This piece closes the top of a 115 g camera drone that may fall 1 m; 100,000 are needed a year. Behind the nose it meets the lower shell on a level plane; positions count from the craft's centre there. The lower shell offers 2 mm screw holes 44 and 84 mm out along four arms at 45° to the nose, 54 mm behind the centre, and 12 mm to each side 44.5 mm ahead. Round all but these last two, a ring of 3.55 mm bore stands 0.8 mm above the plane; at these two, the camera's 1 mm ears lie between the shells. Each rotor stands 120 mm out, and a lug at the arm's tip reaches 10 mm from its axis, with its underside 3.45 mm below the plane. The rotor's turning stem, up to 5.6 mm thick, passes upward, and a bumper's 14.8 mm ring presses on round it, 3.5 to 4.9 mm up. Inside the bumper, at the arm's tip, two ribs that are together up to 4.2 mm wide reach down from the ring to 1 mm below the plane to keep it from turning, and a barb hooks in 5 mm below the plane. A 9.6 mm push button sits 28.3 mm behind the centre, and a 21.5 x 7 mm light window is centred 41 mm ahead. Motors and electronics below give off heat.

The shell has to join the lower one firmly, let four stems turn and let heat out. I mould it in ABS with 1 mm walls.

Bosses of 3.4 mm at the mouth, with 1.35 mm pilot holes, stand over the screw holes. The last screws are 36 mm short of the rotors, so the tips could gape in a fall. A stirrup therefore hangs 4.9 mm below the plane at each tip. Its 4.2 mm eye takes the lug, and its cross-bar is 1.4 mm high. The eye runs on up through the dome and widens there to 4.35 mm, so that the bumper's ribs slip in; the barb hooks under the cross-bar.

Over each rotor, a 14.9 mm collar gives the bumper's ring 0.1 mm of grip. The 6.5 mm stem hole leaves about 0.5 mm all round, with a lead-in below for assembly. The button runs in a keyed sleeve with 0.15 mm of play per side.

Three slots in each flank and one over each arm let air through. Only the flank slots need side slides, one per side.

The model, in FreeCAD:

```python
"""Upper shell. The origin lies 34 mm below the plane where the shells meet, under the craft's centre; the nose points to -y, and +z is up."""

import math
import FreeCAD as App
import Part
from FreeCAD import Vector

ROTOR_R = 120
ARM_ANGLES = {"front left": -45, "front right": -135, "rear right": 135, "rear left": 45}
CLOCKWISE = ("front left", "rear right")
SEAM_Z = 34
WALL = 1.0
DRAFT = 0.6
SHOULDER_LINE = [(13, -75), (17.5, -62.5), (20.1, -49), (22, -36), (22.4, -25)]
WAIST_LINE = [(20, -17), (20, 0), (19.6, 18), (18.6, 33), (16.5, 46), (13.6, 55.5), (8, 62.2), (0, 64.5)]
FLANK_DRAFT = 4
CANOPY = [(-76, 42, 15.5, 2.3), (-64, 48.7, 18.5, 2.4), (-52, 54.7, 21.1, 2.5), (-40, 59.1, 23.3, 2.6), (-28, 61.2, 24.7, 2.6), (-16, 61.3, 25.4, 2.6), (-4, 60.1, 25.7, 2.6),
          (8, 58.1, 25.5, 2.6), (20, 55.8, 25, 2.6), (32, 53.3, 24, 2.6), (44, 50.6, 23, 2.6), (56, 46.8, 21.6, 2.6), (68, 39.4, 19.5, 2.6)]
CANOPY_SPRING_Z, CANOPY_EDGE_R = 30, 2.6
PANEL_LINE = [(14, 2), (13.2, 18), (12.5, 33), (11.3, 45), (8, 51), (0, 52.6)]
PANEL_RIM_Y, PANEL_RIM_Z, PANEL_RIM_TILT = 44, 49.3, 12
PANEL_FADE_Y, PANEL_FALL, PANEL_BEVEL = 13, 0.03, 2.2
BRIM_Y, BRIM_R, BRIM_LEAN = -54.5, 19.2, 22
FACE_Y = -62.8
FACE_LEAN = 42
ARM_STATIONS = (50, 100)
ARM_SLOPE_SIDE = {"front": (12.7, 8.6), "rear": (10.8, 8.2)}
ARM_WAIST_SIDE, ARM_RIDGE = (7.9, 6.9), (3.4, 2.8)
ARM_RIDGE_Z = {"front": (44.8, 38.7), "rear": (43.4, 38.4)}
ARM_EDGE_Z = {"front": (43.8, 38.3), "rear": (41.4, 37.9)}
ARM_BAND_Z = {"front": (40.5, 36.3), "rear": (38.8, 36.3)}
ARM_EDGE_R = 1.2
ARM_ROOT, ARM_TIP, ARM_STEP = 15, 117, 6
WAIST_R, WAIST_START = 20, 28
NECK_START, NECK_END, NECK_HALF = 96, 114, 9.5
GUSSETS = {"front": ((21.4, -40.2, SEAM_Z, 3), (21.4, -28.2, 45, 1.4)), "rear": ((18.4, -34.8, SEAM_Z, 2.4), (18.6, -25.8, 43.4, 1.2))}
POD_R = 10.5
POD_SHOULDER_R = 8.8
POD_SHOULDER_Z = 37.5
COLLAR_D, COLLAR_Z, BOSS_D, BOSS_Z, STEM_HOLE_D = 14.9, 41, 7.6, 42.1, 6.5
STIRRUP_ANGLE, STIRRUP_BAR, STIRRUP_EYE, EYE_X = 48, (29.1, 30.5), 4.2, 8.2  # heights of its cross-bar, width and inner end of its eye
FLANK_SLOTS = [(-7, 49.2), (1.6, 48.6), (10.2, 48)]  # y, z
FLANK_SLOT, FLANK_SLOT_TILT, SLOT_R = (6.2, 2), -4, 0.5
ARM_SLOT_AT, ARM_SLOT = {"front": (50.5, 6.1), "rear": (50.5, 5.1)}, (6, 1.5)  # along the arm, toward its sloped side
WINDOW = ((-48.2, 3.5), (-31.6, 1.4))  # y and radius of its two ends
WINDOW_FLANGE = 1.4
WINDOW_SEAT = App.Placement(Vector(0, -41, 56.3), App.Rotation(Vector(1, 0, 0), 16))
BUTTON_Y = 28.3
BUTTON_D = 9.6
BUTTON_SLEEVE_Z = 49.5
BUTTON_KEY = 1.6
PLAY = 0.15
RING_Z = 38.9
SHELL_SCREW = (1.7, 5)
PILOT = {1.7: 1.35, 1.4: 1.1}
SCREW_BOSS_D = 3.6
ARM_SCREWS, NOSE_SCREWS, TAIL_SCREW = (44, 84), [(12, -44.5), (-12, -44.5)], (0, 54)


def tan(degrees):
    return math.tan(math.radians(degrees))


def polar(r, degrees):
    return r * math.cos(math.radians(degrees)), r * math.sin(math.radians(degrees))


def level(z):
    return App.Placement(Vector(0, 0, z), App.Rotation())


def under(plane):
    """A large block that fills the space under a plane."""
    space = Part.makeBox(400, 400, 200, Vector(-200, -200, -200))
    space.Placement = plane
    return space


def pin(d, z0, z1, draft=0.0):
    """A round feature of diameter d at z0, which narrows by the draft toward z1."""
    if draft:
        return Part.makeCone(d / 2, d / 2 - (z1 - z0) * tan(draft), z1 - z0, Vector(0, 0, z0))
    return Part.makeCylinder(d / 2, z1 - z0, Vector(0, 0, z0))


def polygon(points):
    """A closed wire."""
    points = [Vector(*p) for p in points]
    return Part.makePolygon(points + points[:1])


def block(x, y, z, draft=0.0):
    """A block between two x, two y and two z, which narrows by the draft from the first z to the second."""
    lean = abs(z[1] - z[0]) * tan(draft)
    ends = [polygon([(x[0] + d, y[0] + d, h), (x[1] - d, y[0] + d, h), (x[1] - d, y[1] - d, h), (x[0] + d, y[1] - d, h)]) for d, h in ((0, z[0]), (lean, z[1]))]
    return Part.makeLoft(ends, True, True)


def slot(length, width, depth):
    """A block with rounded upright edges, centred on the z axis."""
    body = Part.makeBox(length, width, depth, Vector(-length / 2, -width / 2, 0))
    return body.makeFillet(SLOT_R, [e for e in body.Edges if abs(e.Length - depth) < 1e-6])


def sector(profile, angle):
    """A profile (radius, height) revolved through an angle that lies evenly about +x."""
    face = Part.Face(polygon([(r, 0, z) for r, z in profile]))
    return face.revolve(Vector(), Vector(0, 0, 1), angle).rotated(Vector(), Vector(0, 0, 1), -angle / 2)


def around(middle, size):
    return middle - size / 2, middle + size / 2


def inset(points, d):
    """An open line of points, moved d to its left."""
    sides = [Vector(a[1] - b[1], b[0] - a[0], 0).normalize() for a, b in zip(points, points[1:])]
    ways = [(a + b) * (1 / (1 + a.dot(b))) for a, b in zip(sides[:1] + sides, sides + sides[-1:])]
    return [(p[0] + d * w.x, p[1] + d * w.y) for p, w in zip(points, ways)]


def both_sides(half):
    """A half outline that ends on the centre line, with its mirror image."""
    return half + [(-x, y) for x, y in half[-2::-1]]


def line(a, b):
    return Part.LineSegment(a, b).toShape()


def arc(a, b, c):
    return Part.Arc(a, b, c).toShape()


def spline(points, **options):
    curve = Part.BSplineCurve()
    curve.interpolate(Points=points, **options)
    return curve.toShape()


def egg(first, second, grow=0.0):
    """Two circles (x, radius) on the x axis, with their tangents."""
    (x0, r0), (x1, r1) = (first[0], first[1] + grow), (second[0], second[1] + grow)
    c = (r0 - r1) / (x1 - x0)
    s = math.sqrt(1 - c * c)
    a, b = Vector(x0 + r0 * c, r0 * s, 0), Vector(x0 + r0 * c, -r0 * s, 0)
    e, f = Vector(x1 + r1 * c, -r1 * s, 0), Vector(x1 + r1 * c, r1 * s, 0)
    return Part.Wire([arc(a, Vector(x0 - r0, 0, 0), b), line(b, e), arc(e, Vector(x1 + r1, 0, 0), f), line(f, a)])


def pod(name):
    """Where a pod's frame lies in the product."""
    return App.Placement(Vector(*polar(ROTOR_R, ARM_ANGLES[name]), 0), App.Rotation(Vector(0, 0, 1), ARM_ANGLES[name]))


def on_arm(name, u, v=0.0, z=0.0):
    """The place u along an arm and v toward its waist side."""
    return pod(name) * App.Placement(Vector(u - ROTOR_R, v if name in CLOCKWISE else -v, z), App.Rotation())


def all_four(front, rear):
    """Two shapes drawn at the front left, mirrored to the four corners."""
    left = [front, rear.mirror(Vector(), Vector(0, 1, 0))]
    return left + [shape.mirror(Vector(), Vector(1, 0, 0)) for shape in left]


def face_plane(t=0.0):
    """The sloping face under the brim, moved t inward; its normal points into the body."""
    turn = App.Rotation(Vector(1, 0, 0), FACE_LEAN - 90)
    return App.Placement(Vector(0, FACE_Y, SEAM_Z) + turn.multVec(Vector(0, 0, 1)) * t, turn)


PODS = [pod(name) for name in ARM_ANGLES]
SPIGOTED_SCREWS = [on_arm(name, u).Base for name in ARM_ANGLES for u in ARM_SCREWS] + [Vector(*TAIL_SCREW, 0)]


def at_pods(shape):
    return [shape.transformed(place.toMatrix()) for place in PODS]


def plan(z, d):
    """The fuselage's outline at height z, d inside its outline at the seam."""
    points = [Vector(x, y, z) for x, y in inset(both_sides(SHOULDER_LINE + WAIST_LINE), d)]
    n = len(SHOULDER_LINE)
    return Part.Wire([spline(points[:n]), line(points[n - 1], points[n]), spline(points[n:-n]),
                      line(points[-n - 1], points[-n]), spline(points[-n:]), line(points[-1], points[0])])


def canopy(t, sunk=False):
    """The hump; sunk gives the floor of the panel."""
    sections = []
    for k, (y, crown, half, full) in enumerate(CANOPY):
        before, after = CANOPY[max(k - 1, 0)], CANOPY[min(k + 1, len(CANOPY) - 1)]
        rise, spread = [(after[i] - before[i]) / (after[0] - before[0]) for i in (1, 2)]
        high = crown - CANOPY_SPRING_Z - t * math.hypot(1, rise) - sunk * PANEL_FALL * (y - PANEL_FADE_Y)
        wide = half - t * math.hypot(1, spread)
        ways = [polar(1, 15 * i) for i in range(13)]
        reach = [(abs(c) ** full + abs(s) ** full) ** (-1 / full) for c, s in ways]
        arch = [Vector(wide * r * c, y, CANOPY_SPRING_Z + high * r * s) for (c, s), r in zip(ways, reach)]
        sections.append(Part.Wire([spline(arch, Parameters=[float(i) for i in range(13)]), line(arch[-1], arch[0])]))
    return Part.makeLoft(sections, True, False, False, 8)


def panel(t):
    """What the sunk panel takes out of the hump."""
    outlines = []
    for dz in (-2.6, 6):
        rim = inset(both_sides(PANEL_LINE), -dz * PANEL_BEVEL)
        points = [Vector(x, y, PANEL_RIM_Z - 1.1 * t + dz - (y - PANEL_RIM_Y) * tan(PANEL_RIM_TILT)) for x, y in rim]
        outlines.append(Part.Wire([spline(points), line(points[-1], points[0])]))
    return Part.makeLoft(outlines, True, True).cut(canopy(t, sunk=True))


def brim(t):
    """What is cut away around the leaning brim."""
    y, z = BRIM_Y - 3 * tan(BRIM_LEAN), SEAM_Z - 3
    r = BRIM_R - t / math.cos(math.radians(BRIM_LEAN))
    x = math.sqrt(r**2 - 6**2)
    a, b = Vector(-x, y - 6, z), Vector(x, y - 6, z)
    rest = [b, Vector(30, y - 6, z), Vector(30, y - 63, z), Vector(-30, y - 63, z), Vector(-30, y - 6, z), a]
    outline = Part.Wire([arc(a, Vector(0, y - r, z), b)] + [line(p, q) for p, q in zip(rest, rest[1:])])
    return Part.Face(outline).extrude(Vector(0, tan(BRIM_LEAN), 1).normalize() * 21)


def upper_fuselage(t):
    """Flanks, canopy, brim and panel."""
    flanks = Part.makeLoft([plan(z, t + (z - SEAM_Z) * tan(FLANK_DRAFT)) for z in (SEAM_Z - t, 64)], True, True)
    body = flanks.common(canopy(t)).Solids[0]
    top = max(body.Faces, key=lambda f: f.CenterOfMass.z)
    body = body.makeFillet(CANOPY_EDGE_R - t, sorted(top.Edges, key=lambda e: e.CenterOfMass.y)[1:])
    return body.cut(brim(t)).cut(panel(t))


def arm_corners(u, end, t):
    """The corners (across, height) of the upper half of an arm's section, u from the centre."""
    at = lambda sizes: sizes[0] + (sizes[1] - sizes[0]) * (u - ARM_STATIONS[0]) / (ARM_STATIONS[1] - ARM_STATIONS[0])
    flare = WAIST_R - math.sqrt(WAIST_R**2 - max(WAIST_START - u, 0) ** 2)
    neck = math.sin(math.pi / 2 * min(max((u - NECK_START) / (NECK_END - NECK_START), 0), 1)) ** 2
    slope_side = -at(ARM_SLOPE_SIDE[end]) * (1 - neck) - NECK_HALF * neck
    waist_side = at(ARM_WAIST_SIDE) * (1 - neck) + NECK_HALF * neck + flare - t * flare / (WAIST_R - flare)
    band = at(ARM_BAND_Z[end]) - 0.5 * neck
    corners = [(waist_side + 0.3, SEAM_Z - 3), (waist_side - 0.1 * (band - SEAM_Z), band), (waist_side - 2.5 - 2 * neck, at(ARM_EDGE_Z[end])),
               (-at(ARM_RIDGE), at(ARM_RIDGE_Z[end])), (slope_side + 0.2, SEAM_Z + 1.6), (slope_side - 0.375, SEAM_Z - 3)]
    return inset(corners, t)


def rounded(corners, r):
    """A closed wire through the corners, all rounded but the first and the last."""
    edges, last = [], corners[0]
    for before, corner, after in zip(corners, corners[1:], corners[2:]):
        a, b = (before - corner).normalize(), (after - corner).normalize()
        half = math.acos(a.dot(b)) / 2
        start, end = corner + a * (r / math.tan(half)), corner + b * (r / math.tan(half))
        middle = corner + (a + b).normalize() * (r / math.sin(half) - r)
        edges += [line(last, start), arc(start, middle, end)]
        last = end
    return Part.Wire(edges + [line(last, corners[-1]), line(corners[-1], corners[0])])


def arms(t):
    """The four arms above the seam."""
    turn = App.Rotation(Vector(0, 0, 1), ARM_ANGLES["front left"])
    lofts = []
    for end in ("front", "rear"):
        sections = []
        for u in range(ARM_ROOT, ARM_TIP + 1, ARM_STEP):
            corners = [turn.multVec(Vector(u, v, z)) for v, z in arm_corners(u, end, t)]
            sections.append(polygon(corners) if t else rounded(corners, ARM_EDGE_R))
        lofts.append(Part.makeLoft(sections, True, False, False, 8).cut(under(level(SEAM_Z - t))))
    return all_four(*lofts)


def gussets():
    """The bevels where the arms' sloped sides meet the flanks."""
    wedge = lambda x, y, z, size: polygon([(x - 1.6, y - 1.1 * size, z), (x + size + 0.7, y - size + 0.2, z), (x - 1.6, y + 2.5, z)])
    return all_four(*[Part.makeLoft([wedge(*seam), wedge(*top)], True, True) for seam, top in GUSSETS.values()])


def bulge(start, end, r):
    """An arc of radius r in the xz plane, which bulges to the right of its way."""
    way = end - start
    rise = r - math.sqrt(r**2 - (way.Length / 2) ** 2)
    return arc(start, (start + end) * 0.5 + Vector(way.z, 0, -way.x).normalize() * rise, end)


def upper_pod(t):
    """A pod's dome, collar and boss."""
    foot = Vector(POD_R - t, 0, SEAM_Z)
    collar = [Vector(POD_SHOULDER_R - 0.5 * t, 0, POD_SHOULDER_Z - t), Vector(COLLAR_D / 2 - t, 0, POD_SHOULDER_Z - t),
              Vector(COLLAR_D / 2 - 1.05 * t, 0, COLLAR_Z - 1 - 0.3 * t)]
    edge = Vector(COLLAR_D / 2 - 1 - 0.35 * t, 0, COLLAR_Z - t)
    outline = [bulge(foot, collar[0], 5 - t), line(collar[0], collar[1]), line(collar[1], collar[2]), bulge(collar[2], edge, 1 - 0.7 * t)]
    if t:
        rest = [edge, Vector(0, 0, COLLAR_Z - t), Vector(0, 0, SEAM_Z - t), Vector(POD_R - 0.95 * t, 0, SEAM_Z - t), foot]
    else:
        flat, top = Vector(BOSS_D / 2 + 1.2, 0, COLLAR_Z), Vector(BOSS_D / 2, 0, BOSS_Z)
        wide, high = flat.x - top.x, top.z - flat.z
        r, half = (wide**2 + high**2) / (2 * high), math.atan2(high, wide)
        blend = flat + Vector(-r * math.sin(half), 0, r - r * math.cos(half))  # the arc leaves the flat as its tangent
        outline += [line(edge, flat), arc(flat, blend, top)]
        rest = [top, Vector(0, 0, BOSS_Z), Vector(0, 0, SEAM_Z), foot]
    outline += [line(a, b) for a, b in zip(rest, rest[1:])]
    return Part.Face(Part.Wire(outline)).revolve(Vector(), Vector(0, 0, 1), 360)


def upper_skin(t):
    skin = upper_fuselage(t).cut(under(face_plane(-t)))
    return skin.fuse(arms(t)).fuse(at_pods(upper_pod(t))).removeSplitter()


def window_outline(grow, z):
    return egg(*WINDOW, grow).rotated(Vector(), Vector(0, 0, 1), 90).translated(Vector(0, 0, z))


def flank_slots():
    """The three slots, right across the fuselage."""
    turn = App.Rotation(Vector(1, 1, 1), 120) * App.Rotation(Vector(0, 0, 1), FLANK_SLOT_TILT)  # length along y, depth along x
    return [slot(*FLANK_SLOT, 44).transformed(App.Placement(Vector(-22, y, z), turn).toMatrix()) for y, z in FLANK_SLOTS]


def arm_slots():
    slots = []
    for name in ARM_ANGLES:
        u, v = ARM_SLOT_AT[name.split()[0]]
        slots.append(slot(*ARM_SLOT, 12).transformed(on_arm(name, u, -v, SEAM_Z + 2).toMatrix()))
    return slots


def stirrup():
    """It hangs from the rim, with a lead-in on the inside of its cross-bar."""
    inner, outer, low = POD_R - WALL, POD_R, STIRRUP_BAR[0]
    return sector([(inner, SEAM_Z), (inner + 0.05, low + 0.6), (inner + 0.4, low), (outer - 0.05, low), (outer, SEAM_Z)], STIRRUP_ANGLE)


def stirrup_eye():
    """It runs on up through the dome, where it takes the bumper's ribs and keeps the bumper from turning."""
    return block((EYE_X, POD_R + 1), around(0, STIRRUP_EYE), (STIRRUP_BAR[1], RING_Z), -DRAFT)


window_pad = Part.makeLoft([window_outline(WINDOW_FLANGE - 0.2, 50), window_outline(WINDOW_FLANGE, 62)], True, True)
window_pad = window_pad.cut(under(WINDOW_SEAT))

# cored as deep as its pin may reach
boss = pin(SCREW_BOSS_D - 0.2, SEAM_Z, 62, -DRAFT)
boss = boss.cut(pin(PILOT[SHELL_SCREW[0]], SEAM_Z, SEAM_Z + 3))
boss = boss.cut(pin(PILOT[SHELL_SCREW[0]], SEAM_Z + 3, SEAM_Z + 13, DRAFT))

room = upper_skin(WALL).cut(window_pad)
room = room.cut([boss.translated(p) for p in SPIGOTED_SCREWS + [Vector(x, y, 0) for x, y in NOSE_SCREWS]])
room = room.cut(pin(BUTTON_D + 2 * (PLAY + WALL), BUTTON_SLEEVE_Z, 58, -DRAFT).translated(Vector(0, BUTTON_Y, 0)))

shell = upper_skin(0).fuse(gussets()).removeSplitter()
shell = shell.cut(room)
shell = shell.fuse(at_pods(stirrup())).removeSplitter()

shell = shell.cut(at_pods(stirrup_eye()))
shell = shell.cut(at_pods(pin(STEM_HOLE_D, COLLAR_Z - WALL, BOSS_Z + 1)))
shell = shell.cut(at_pods(pin(STEM_HOLE_D + 1.2, COLLAR_Z - WALL - 0.15, COLLAR_Z - WALL / 2, 45)))  # lead-in for the stem
shell = shell.cut(pin(BUTTON_D + 2 * PLAY, BUTTON_SLEEVE_Z - 1, 58, DRAFT).translated(Vector(0, BUTTON_Y, 0)))
shell = shell.cut(block(around(0, BUTTON_KEY + 2 * PLAY), (BUTTON_Y - BUTTON_D, BUTTON_Y), (BUTTON_SLEEVE_Z - 1, BUTTON_SLEEVE_Z + 1.8)))  # keyway for the button
shell = shell.cut(Part.Face(window_outline(0, 50)).extrude(Vector(0, 0, 13)))
shell = shell.cut(flank_slots())
shell = shell.cut(arm_slots())

result = shell.removeSplitter()
Part.show(result)
```
